- Drives one joint of a prosthetic hand at 20:1 and must hold it when the power is off.
- Datum: the wheel's centre, projected onto the worm's axis. Positive runs away from the motor.
- Wheel: bronze, 20 teeth, module 0.6, 20° pressure angle, profile shift +0.2, 13 mm across; centre distance 9.65 mm.
- Motor shaft: 3 mm with a flat 1.0 mm off its axis, ending at −2.5 mm.
- Thrust bearing, 3 × 8 mm: its face is at −6.5 mm.
- Fixed support journal: 2.99 mm across, from −0.95 mm to a shoulder at 3.05.
- Housing: 9 mm trough.
- Loads: 0.16 N m from the motor; 550 N along the axis while holding.
- Greased, indoors. 120 a year.

Holding without power asks for a small lead angle. One start at module 0.6 on a 3.5 mm pitch radius gives atan(0.6 / 7) = 4.9°, which locks while friction stays above about 0.08. The pitch radius follows from the centre distance.

42CrMo4, bought hardened and tempered, runs well against bronze and needs no heat treatment after cutting. The worm is turned, with thread and journal bore cut in one chucking so that they run true to each other.

It slides on the motor's shaft through a broached D-bore, 3.03 mm with its flat at 1.02, so the 550 N goes into the thrust bearing and not the gearbox. From the other end a round 3.03 mm bore, 4.4 deep, takes the support journal right under the mesh.

The body is 8.2 mm across and 9.5 long, which leaves 0.05 mm of end play. The 0.08 mm of backlash is taken off the worm's thread, so the weaker bronze teeth keep their full thickness.

The part in build123d (millimetres):

```python
"""Worm. Slides on the motor's D-shaft between its thrust bearing and its support pin, so that no thrust reaches the gearbox."""

import math
from build123d import *

MODULE = 0.6
PRESSURE_ANGLE = 20
BACKLASH = 0.08
WORM_PITCH_R, WORM_R, WORM_ROOT_R, WORM_LEAD = 3.5, 4.1, 2.9, math.pi * MODULE
WORM_NOSE, WORM_TAIL, WORM_BORE, WORM_FLAT, WORM_BORE_L = 3, -6.5, 3.03, 1.02, 4.4
ADD = Mode.ADD
CUT = Mode.SUBTRACT


def sin(a):
    return math.sin(math.radians(a))


def cos(a):
    return math.cos(math.radians(a))


def block(xs, ys, zs, mode=ADD):
    add(Solid.make_box(*(abs(b - a) for a, b in (xs, ys, zs)), Plane((min(xs), min(ys), min(zs)))), mode=mode)


def rod(d, start, end, mode=ADD):
    along = Vector(end) - Vector(start)
    add(Solid.make_cylinder(d / 2, along.length, Plane(start, z_dir=along)), mode=mode)


def side_face(profile, y=0):
    """A side profile; a third number rounds that corner."""
    face = Face(Wire.make_polygon([(p[0], 0, p[1]) for p in profile]))
    for x, z, r in (p for p in profile if len(p) == 3):
        face = face.fillet_2d(r, [face.vertices().sort_by_distance((x, 0, z))[0]])
    return face.moved(Pos(0, y, 0))


def turned(profile, mode=ADD):
    add(Solid.revolve(side_face(profile), 360, Axis.Z), mode=mode)


def worm_gap(r):
    return WORM_LEAD / 2 + BACKLASH + 2 * (r - WORM_PITCH_R) * sin(PRESSURE_ANGLE) / cos(PRESSURE_ANGLE)


gap = [(r, s * worm_gap(r) / 2) for r, s in ((WORM_ROOT_R, -1), (WORM_R + 0.1, -1), (WORM_R + 0.1, 1), (WORM_ROOT_R, 1))]
groove = Solid.sweep(side_face(gap), Wire([Edge.make_helix(WORM_LEAD, WORM_LEAD, WORM_PITCH_R)]), is_frenet=True)
bore, floor = WORM_BORE / 2, WORM_NOSE - WORM_BORE_L
with BuildPart() as hole:
    rod(WORM_BORE, (0, 0, WORM_TAIL), (0, 0, floor))
    block((WORM_FLAT, 2), (-2, 2), (WORM_TAIL, floor), CUT)
    turned([(0, WORM_NOSE), (bore, WORM_NOSE), (bore, floor), (1.425, floor), (1.425, floor - 0.5), (0, floor - 1.35)])
with BuildPart() as worm:
    with Locations(Rot(0, 0, 90)):
        turned([(0, WORM_NOSE), (WORM_R - 0.5, WORM_NOSE), (WORM_R, WORM_NOSE - 0.5), (WORM_R, WORM_TAIL + 0.5), (WORM_R - 0.5, WORM_TAIL), (0, WORM_TAIL)])
    add(hole.part, mode=CUT)
    for turn in range(-5, 2):
        add(groove.moved(Pos(0, 0, turn * WORM_LEAD + WORM_LEAD / 2)), mode=CUT, clean=False)

result = worm.part
```
